The upper of two parallel bars in the upper arm of a child's support. Measure from the line through its end pins, which are 154 mm apart.

At each end a metal eye reaches in with a tang 5 mm high and 4 mm wide, from 7 to 51 mm from the pin and centred 6.1 mm above the line. The tang has cross holes of 2.5 mm at 35, 41 and 47 mm. A guard is glued over the bar; its channel is 9.4 mm wide and its ceiling 10.6 mm above the line.

Midway, 2 mm below the line, an M4 screw carries a roller for rubber bands, on the left or the right face. It bears 4.5 mm from the bar's middle. The bands press on the roller with about 20 N, some 15 mm from the middle. The lower bar comes up to 10.5 mm below the line.

A push at the wrist bends the shoulder end sideways with 3.4 N m. Make 30 a year.

The guard's channel and the tangs lead to a bar 9 mm square, from 1.6 to 10.6 mm above the line of the pins and 140 mm long. I print it solid in ABS, lying flat, so that the layers run along it and the sideways bending never pulls them apart.

Each end has a socket 5.2 × 4.2 mm with a flared mouth. The holes for the spring pins are drilled in one jig, because the two bars of an arm must have the same length between pins for the elbow to stay upright.

The roller's screw lies below the bar, so a boss of 11 mm diameter hangs there, with ramps that lead its load into the bar. It ends 7.5 mm below the line, 3 mm clear of the lower bar at the closest. Its bore takes a brass insert from either face, so one bar fits both arms. The bar prints with the boss upward.

The model, in CadQuery:

```python
"""Upper bar. The boss under it takes the roller's insert from either side."""

import math
import cadquery as cq

PLAY = 0.5  # the chamfers along the bar, and the room past a tang's end
FIT = 0.2  # by which a socket is higher and wider than its tang
LEAD_IN = 0.3
EYE_T = 4
INSERT_M4 = 5.6
DOWEL_D = 2.5
BAR_L, BAR, BAR_START = 154, 9, 7
TANG_W, SOCKET_LEAD = 5, 0.5  # inside the bar
TANG_RISE, TANG_LENGTH, TANG_PINS = 1.6, 44, (35, 41, 47)
ROLLER_Z, ROLLER_BOSS, ROLLER_RAMP = -2, 5.5, 18  # the roller's screw lies under the line of the pins, in a boss of the upper bar

MIDDLE = BAR_L / 2
PIN_Z = TANG_RISE + BAR / 2

bar = (
    cq.Workplane("XY", origin=(BAR_START, 0, TANG_RISE))
    .box(BAR_L - 2 * BAR_START, BAR, BAR, centered=(False, True, False))
    .edges("|X")
    .chamfer(PLAY)
)

# The roller's boss, with ramps up to the bar
roller = cq.Workplane("XZ", origin=(MIDDLE, 0, ROLLER_Z))
toe_x = ROLLER_BOSS * math.cos(math.radians(60))
toe_z = -ROLLER_BOSS * math.sin(math.radians(60))
root = TANG_RISE + 1 - ROLLER_Z
ramps = (
    roller.polyline([(-toe_x, toe_z), (toe_x, toe_z), (ROLLER_RAMP, root), (-ROLLER_RAMP, root)])
    .close()
    .extrude(BAR / 2, both=True)
)
boss = roller.circle(ROLLER_BOSS).extrude(BAR / 2, both=True).union(ramps)
bar = bar.union(boss)

# The insert's bore, with a lead-in at either side
bar = bar.cut(roller.circle(INSERT_M4 / 2).extrude(BAR, both=True))
bar = (
    bar.edges("%CIRCLE")
    .filter(lambda e: abs(e.radius() - INSERT_M4 / 2) < 1e-4)
    .chamfer(LEAD_IN)
)

# A tang's socket, its lead and its dowel holes, at both ends of the bar
mouth = cq.Workplane("YZ", origin=(BAR_START, 0, PIN_Z))
socket = mouth.rect(EYE_T + FIT, TANG_W + FIT).extrude(TANG_LENGTH + PLAY)
lead = mouth.rect(
    EYE_T + FIT + 2 * SOCKET_LEAD, TANG_W + FIT + 2 * SOCKET_LEAD
).extrude(SOCKET_LEAD + FIT, taper=45)
dowels = (
    cq.Workplane("XZ", origin=(0, 0, PIN_Z))
    .pushPoints([(x, 0) for x in TANG_PINS])
    .circle(DOWEL_D / 2)
    .extrude(BAR, both=True)
)
for tool in (socket, lead, dowels):
    bar = bar.cut(tool).cut(tool.mirror("YZ", (MIDDLE, 0, 0)))

result = bar
```
